This piece locks a stop lever to an 8 mm shaft by pressing on the shaft's flat, which lies 3 mm from the axis, against blows of 7.3 N·m. The lever's hub is 19 mm in diameter and 7.2 mm long, is cut away at the flat to 2.8 mm from the axis, and carries two M2.5 × 8 screws, 6.3 mm to each side of the axis at mid-length, whose heads bear 2.3 mm beyond the axis and which pull 1.4 kN each. Fixed blocks stand at 10 mm radius, so nothing may pass the hub's outline; 3,000 a year.

The space left is a segment of the hub's circle, so I fill it: 9.5 mm outer radius, 6.5 mm deep at the middle, 17.6 mm long and 6.6 mm wide. That leaves 0.3 mm at each end face of the hub.

The flat side bears on the shaft over the flat's whole width, 5.3 mm. A blow has to lift the segment about one edge, against 2 × 1,400 × 2.65 mm = 7.4 N·m before friction. The 0.2 mm gap to the lever stays open, so all of the screw force reaches the shaft.

Between the screws it bends like a short beam. With the load spread over the flat, 1,400 × 5.0 mm on a section of 6.6 × 6.5 mm gives about 150 MPa, which calls for steel. I investment cast it in C45 to its curved outline. Only the flat is milled and the two M2.5 holes tapped, and zinc keeps rust off. The screws engage 2.7 mm.

The model, in OpenSCAD:

```openscad
// Lever retainer. Z is the shaft's axis, z = 0 is one end face of the lever's hub,
// which lies toward -Z, and the shaft's flat faces +X. The two lever screws draw it
// onto the shaft's flat.

$fn = 96;

M2_5 = 2.5;
SHAFT_D = 8;
FLAT_DEPTH = 1;
FLAT_X = SHAFT_D / 2 - FLAT_DEPTH;
LEVER_D = 19;  // its hub
LEVER_L = 7.2;
CLAMP_SCREW_Y = 6.3;
CLAMP_SEAT_X = -2.3;
CAP_L = 17.6;  // lever retainer
CAP_W = 6.6;

// Where the heads of the two lever screws bear.
module clamp_screw_places() {
    for (y = [CLAMP_SCREW_Y, -CLAMP_SCREW_Y])
        translate([CLAMP_SEAT_X, y, -LEVER_L / 2])
            rotate([0, 90, 0])
                children();
}

// The segment that makes the lever's hub round again.
module retainer_casting() {
    translate([0, 0, -(LEVER_L + CAP_W) / 2])
        linear_extrude(CAP_W)
            intersection() {
                circle(d = LEVER_D);
                translate([FLAT_X, -CAP_L / 2])
                    square([LEVER_D, CAP_L]);
            }
}

difference() {
    retainer_casting();
    clamp_screw_places()
        cylinder(d = M2_5, h = LEVER_D);
}
```
